- Frames a servo bay inside a drone's wing: it stiffens the opening, holds the servo and takes the cover's screws.
- Datum: middle of the opening, on top of the 0.15 mm glue line inside the lower skin; heights above the skin count from there.
- Opening: 47 × 67 mm, 3 mm corners, in 0.6 mm plywood with its grain at 45 degrees.
- Cover screws: four 2.2 × 9.5 mm tapping screws from below, on a 54 × 74 mm rectangle.
- Servo: 30 × 10 × 35 mm, lying flat. Its two ears are 38 mm apart across the 47 mm width, 10.75 mm off the middle along the length; their upper faces lie 6.75 mm above the skin. They span 44 mm overall.
- Servo screws: two 2.2 × 6.5 mm tapping screws from below, 38 mm apart, through ears 2 mm thick.
- The servo goes in and out through the opening, with the wing closed.
- Foam webs cross 13.7 mm above the skin.
- A stalled servo pulls its rod with 110 N.
- Four an aircraft, 400 a year.

The wing is closed for good, so everything must be reachable from below. The servo therefore hangs under two brackets, and its screws are driven upward through the opening.

The base is a rim 7 mm wide and 3 mm thick. Bonded round the opening, it stiffens the hole's edge, but it does not replace the skin in shear: across the width its two sides have 42 mm² at 0.6 GPa, where the plywood cut away had 28 mm² at about 3 GPa. That gives back some 30 %, so the wing's stiffness in twist must be reckoned with the openings in it. Bosses 7.5 mm high, with 1.75 mm holes, give the cover's long screws enough thread.

Each bracket stands on the rim and reaches inward until the gap is 32 mm: the 30 mm body passes, and the ears bear on the brackets. They are 5.5 mm thick, which gives the screws their depth, and end 12.25 mm above the skin, under the webs. The 110 N pull is shared by two brackets 10 mm wide.

Rim, bosses and overhanging brackets make one piece in sintered PA12. Its screw holes need no inserts for the few times that a servo is changed.

The model, in build123d:

```python
"""Wing servo frame."""

from build123d import *

SKIN_GLUE = 0.15  # bond line inside a formed shell or a bent skin
SKIN_T = 0.6
SERVO_AT = (-41, 6.5)
SERVO_OFFSET = 7.5
SERVO_EARS = 38
SERVO_EAR_Z = -17
ARM_Z = 3.25
BAY_RIM = 7
BAY_RIM_T = 3
WING_WINDOW = (47, 67)
WING_BAY_AT = (-48.5, 9.5)
BAY_BOSS_H = 7.5
ADD = Mode.ADD
CUT = Mode.SUBTRACT


def length(pair):
    return pair[1] - pair[0]


def corners(width, height):
    return [(a * width / 2, b * height / 2) for a in (-1, 1) for b in (-1, 1)]


def block(x, y, z, mode=ADD, at=Location()):
    """A box between pairs of coordinates."""
    add(at * Solid.make_box(*(abs(length(p)) for p in (x, y, z)), Plane((min(x), min(y), min(z)))), mode=mode)


def rod(start, end, d, mode=ADD, at=Location()):
    """A cylinder between two points."""
    way = Vector(end) - Vector(start)
    add(at * Solid.make_cylinder(d / 2, way.length, Plane(start, z_dir=way)), mode=mode)


def bore(start, end, d, at=Location()):
    rod(start, end, d, CUT, at)


def bay_screws(size):
    return corners(size[0] + BAY_RIM, size[1] + BAY_RIM)


BAY_CORNER = 3
INSIDE = SKIN_T + SKIN_GLUE
SERVO_EAR_X = (SERVO_OFFSET - SERVO_EARS / 2, SERVO_OFFSET + SERVO_EARS / 2)
SERVO_POSTS = [(SERVO_AT[0] - x, ARM_Z - SERVO_EAR_Z) for x in SERVO_EAR_X]


def bay_rim(size):
    with BuildSketch() as rim:
        RectangleRounded(size[0] + 2 * BAY_RIM, size[1] + 2 * BAY_RIM, 3)
        RectangleRounded(*size, BAY_CORNER, mode=CUT)
    extrude(rim.sketch, amount=BAY_RIM_T)
    for x, y in bay_screws(size):
        rod((x, y, 0), (x, y, BAY_BOSS_H), 6)
        bore((x, y, 0), (x, y, BAY_BOSS_H), 1.75)


base = INSIDE

seat, edge, y = SERVO_AT[1] + 1 - base, WING_WINDOW[0] / 2, SERVO_POSTS[0][1] - WING_BAY_AT[1]
top = seat + 5.5
with BuildPart() as frame:
    bay_rim(WING_WINDOW)
    for side in (1, -1):
        block((side * edge, side * (edge + 4)), (y - 5, y + 5), (1, top))
        block((side * (SERVO_EARS / 2 - 3), side * (edge + 4)), (y - 5, y + 5), (seat, top))
        bore((side * SERVO_EARS / 2, y, seat), (side * SERVO_EARS / 2, y, top), 1.75)

result = frame.part
```
